- Drives the hollow input shaft of the reducer that rolls a robot's forearm. Cables pass through the shaft.
- The motor's pulley has 25 teeth for a 6 mm wide HTD 3M belt. This pulley must slow the shaft by 1.6.
- The motor's pulley has its flange on the side away from the reducer.
- Datum: the reducer's rear face, z = 0, positive away from it. Belt middle at z = 7.75.
- Shaft: 25 mm outside, 19 mm inside, ending at z = 12. Its 2 × 2 × 6 key is centred at z = 7.25 and sunk 1.2 mm.
- Nothing may stand past the shaft's end, where the cables bend away. Room across: 60 mm diameter.
- Peak torque about 1.4 N·m, up to 3,750 rpm.
- 2,000 a year.

The ratio sets 25 × 1.6 = 40 teeth, and a 37.4 mm tip diameter. That size also suits the large bore: between the 25 mm shaft and the groove roots there is still 5 mm of metal, and 4 mm over the keyway.

The pulley is turned from 6061-T6, broached, grooved on the mill and anodised. The small key is enough, since 1.4 N·m at 12.5 mm radius is 112 N, about 35 MPa on its flank.

The single flange, 41 mm across, faces the reducer, opposite to the one on the motor's pulley, so the belt is held both ways. The toothed end is plain and finishes flush with the shaft at z = 12, clear of the cables. Two M3 set screws a quarter turn apart fix it, one on the key and one on the shaft. They sit in grooves, just below the root, where the belt passes over them.

The part in CadQuery (millimetres):

```python
"""J4 pulley 3M. z = 0 here lies 3.5 mm behind the reducer's rear face, and z points away from the reducer."""

import math
import cadquery as cq

PLAY = 0.03
BELT_PITCH = 3
BELT_LINE = 0.38
BELT_GROOVE = 2
BELT_DEEP = 1.25
BELT_TIP = 0.25
BELT_LONG = 8.5
BELT_SCREW = 3
PULLEY_SHOULDER = 1
PULLEY_FLANGE = 1.8
PULLEY_LIP = 2
KEY_WIDE, KEY_DEEP = 2, 1.2


def polar(radius, angle):
    return radius * math.cos(math.radians(angle)), radius * math.sin(math.radians(angle))


def flip_v(points):
    """Points or corners mirrored about the u axis, in reverse order so that an outline stays anticlockwise."""
    return [(p[0], -p[1], *p[2:]) for p in reversed(points)]


def normals(corners):
    """Outward normal of the straight that leaves each corner."""
    turns = [math.atan2(b[1] - a[1], b[0] - a[0]) - math.acos((a[2] - b[2]) / math.dist(a[:2], b[:2]))
             for a, b in zip(corners, corners[1:] + corners[:1])]
    return [cq.Vector(math.cos(t), math.sin(t)) for t in turns]


def outline(plane, corners):
    """The closed wire of an outline, drawn on a workplane."""
    ways = normals(corners)
    u, v, r = corners[0]
    start = cq.Vector(u, v) + ways[-1] * r
    wire = plane.moveTo(start.x, start.y)
    for k, (u, v, r) in enumerate(corners):
        nu, nv, nr = corners[(k + 1) % len(corners)]
        centre = cq.Vector(u, v)
        middle = centre + (ways[k - 1] + ways[k]).normalized() * r
        leave = centre + ways[k] * r
        come = cq.Vector(nu, nv) + ways[k] * nr
        wire = wire.threePointArc((middle.x, middle.y), (leave.x, leave.y)).lineTo(come.x, come.y)
    return wire.close()


def groove_side(radius):
    """A round root between the rounded tips of two teeth."""
    half = BELT_GROOVE / 2
    tips = radius - BELT_TIP + PLAY
    angle = math.degrees(math.asin((half + BELT_TIP + PLAY) / tips))
    flank = [(*polar(tips, -angle), -BELT_TIP), (*polar(radius + 0.15, -angle - 0.2), 0.1)]
    return [(radius - BELT_DEEP + half, 0, half), *flank, *flip_v(flank)]


def set_screw_angles(teeth):
    """One screw bears on the key, the other on the shaft about a quarter turn on; each lies in a groove."""
    return 0, 360 / teeth * (teeth // 4)


teeth = 40
bore = 25

d = BELT_PITCH * teeth / math.pi - 2 * BELT_LINE
radius = d / 2
lip = round(d + 2 * PULLEY_LIP)
keyway_top = bore / 2 - KEY_DEEP + KEY_WIDE + 0.2

piece = (
    cq.Workplane("XY", origin=(0, 0, PULLEY_SHOULDER - PULLEY_FLANGE))
    .circle(lip / 2)
    .extrude(PULLEY_FLANGE)
    .faces(">Z")
    .workplane()
    .circle(radius)
    .extrude(BELT_LONG - PULLEY_SHOULDER)
    .faces(">Z")
    .workplane()
    .hole(bore)
    .edges(cq.selectors.RadiusNthSelector(0))
    .chamfer(0.3)
)

groove = outline(cq.Workplane("XY", origin=(0, 0, PULLEY_SHOULDER)), groove_side(radius)).extrude(BELT_LONG).val()
grooves = cq.Workplane("XY").polarArray(0, 0, 360, teeth).eachpoint(lambda loc: groove.moved(loc))
piece = piece.cut(grooves)

# Through the hub, toward +x.
piece = piece.cut(cq.Workplane("XY").box(keyway_top, KEY_WIDE, 60, centered=(False, True, True)))

for angle in set_screw_angles(teeth):
    screw = cq.Workplane("YZ").center(0, BELT_LONG / 2).circle(BELT_SCREW / 2).extrude(radius + 1)
    piece = piece.cut(screw.rotate((0, 0, 0), (0, 0, 1), angle))

result = piece
```
